Ash from a wood stove's grate drops into this container, which the owner pulls out and carries outdoors.

Datum: the compartment's floor at its mouth, on the centre line.

- The mouth is 322 mm wide at the floor and 70 mm high.
- Guides on the floor stand at ±154.5 mm, with a stop 299 mm behind the mouth.
- Ash falls through an opening 282 mm wide, from 139 to 297 mm behind the mouth.
- With the compartment's door shut, its latch reaches 23 mm in at x = −140.
- A bail of 4 mm spring wire, with ends turned 8 mm inward, clips into the sides. It must lie down inside the compartment and lift for carrying.
- Capacity: at least 3.5 litres. Full weight is about 5 kg, with hot embers at times.
- Fingers need something to pull on when the bail is down.
- 3,000 a year, without press tools.

Without press tools the pan is a folded box: 1.5 mm mild steel, laser cut, bent on a brake and painted. The ends lap the edges of the sides at the corners, so nothing is welded; ash needs no watertight seam.

It is 304 mm wide, which leaves 2.5 mm to each guide and catches everything from the 282 mm opening. At 251 mm long it starts 48 mm behind the mouth, clear of the latch, and runs back to the stop. It is 60 mm high, but the front stands only 55.5 mm high beside the lip, so it holds 301 × 248 × 54 mm of level ash, or 4.0 litres. Its height leaves 10 mm under the mouth's upper edge for the bail lying on top.

The front edge folds forward into a lip 120 mm wide and 25 deep with a 14 mm hook, which fingers can pull from below. The bail's 5 mm holes are at mid-length and near the brim, so a full pan hangs level if the ash lies evenly. It does not fall so: the opening's middle is 44.5 mm behind the holes. With the ash heaped there and sloping forward at 35°, the weight of a full pan centres some 13 mm behind the holes and 28 mm below them, and the pan hangs about 25° down at the back and can spill embers. The holes must therefore move 13 mm back, to 138.5 mm behind the pan's front, and the bail must be 13 mm longer so that it still lies on the lip. Half full, the weight also centres some 13 mm behind the present holes, so the pan then hangs about level from half full to full, carried as the ash fell and not raked.

CAD program (OpenSCAD, mm):

```openscad
/*
Ash pan. Holds 4.0 litres; the fingers draw it out from under its hooked lip.

The origin lies on the compartment's floor, on the centre line, 188 mm behind the mouth; +Y points to the back.
*/

$fn = 96;

PAN_HALF = 152;
PAN_FRONT = -140;
PAN_BACK = 111;
PAN_H = 60;
PAN_T = 1.5;
PAN_GRIP = 60;
PAN_LIP = 25;
PAN_HOOK = 14;
PAN_SEAM = 0.3;
BAIL_D = 4;
BAIL_Y = (PAN_FRONT + PAN_BACK) / 2;
BAIL_Z = 52;
BOTH = [-1, 1];

PAN_SIDE = [PAN_FRONT + PAN_T + PAN_SEAM, PAN_BACK - PAN_T - PAN_SEAM];

t = PAN_T;
eps = 0.01;

across_y = [PAN_FRONT + 2 * t, PAN_BACK - 2 * t];
along_x = [-PAN_HALF + 2 * t, PAN_HALF - 2 * t];
lip_y = PAN_FRONT - PAN_LIP;

module block(xs, ys, zs) {
    translate([min(xs), min(ys), min(zs)])
        cube([abs(xs[1] - xs[0]), abs(ys[1] - ys[0]), abs(zs[1] - zs[0])]);
}

// A rectangle that stands on y = 0, with its lower corners rounded.
module trough(span, height, r) {
    hull() {
        for (u = [span[0] + r, span[1] - r])
            translate([u, r]) circle(r);
        translate([span[0], r]) square([span[1] - span[0], height - r]);
    }
}

// The section of a folded sheet, open at the top; the inner radius is one thickness.
module folded(span, height, thickness) {
    difference() {
        trough(span, height, 2 * thickness);
        translate([0, thickness])
            trough([span[0] + thickness, span[1] - thickness],
                   height - thickness + eps, thickness);
    }
}

// Extrudes a section in Y and Z along X.
module extrude_x(xs) {
    translate([xs[0], 0, 0])
        rotate([90, 0, 90])
            linear_extrude(height = xs[1] - xs[0]) children();
}

// Extrudes a section in X and Z along Y.
module extrude_y(ys) {
    translate([0, ys[1], 0])
        rotate([90, 0, 0])
            linear_extrude(height = ys[1] - ys[0]) children();
}

module pan() {
    // floor and sides
    extrude_y(across_y) folded([-PAN_HALF, PAN_HALF], PAN_H, t);

    // floor and ends
    extrude_x(along_x) folded([PAN_FRONT, PAN_BACK], PAN_H, t);

    // above the bends the ends lap the sides' edges
    for (s = BOTH)
        block([s * (PAN_HALF - t), s * PAN_HALF], PAN_SIDE, [3 * t, PAN_H]);
    for (y = [PAN_FRONT, PAN_BACK - t])
        block([-PAN_HALF, PAN_HALF], [y, y + t], [3 * t, PAN_H]);
}

module lip() {
    extrude_x([-PAN_GRIP, PAN_GRIP])
        translate([0, PAN_H])
            mirror([0, 1])
                folded([lip_y - t / 2, PAN_FRONT + t], PAN_HOOK, t);
}

difference() {
    union() {
        // the front is lower beside the lip, which stays only in the middle
        difference() {
            pan();
            block([-PAN_HALF - eps, PAN_HALF + eps],
                  [PAN_FRONT - t, PAN_FRONT + t + eps],
                  [PAN_H - 3 * t, PAN_H + eps]);
        }
        lip();
    }

    // bail holes through both sides
    translate([0, BAIL_Y, BAIL_Z])
        rotate([0, 90, 0])
            cylinder(r = BAIL_D / 2 + 0.5, h = 2 * (PAN_HALF + t), center = true);
}
```
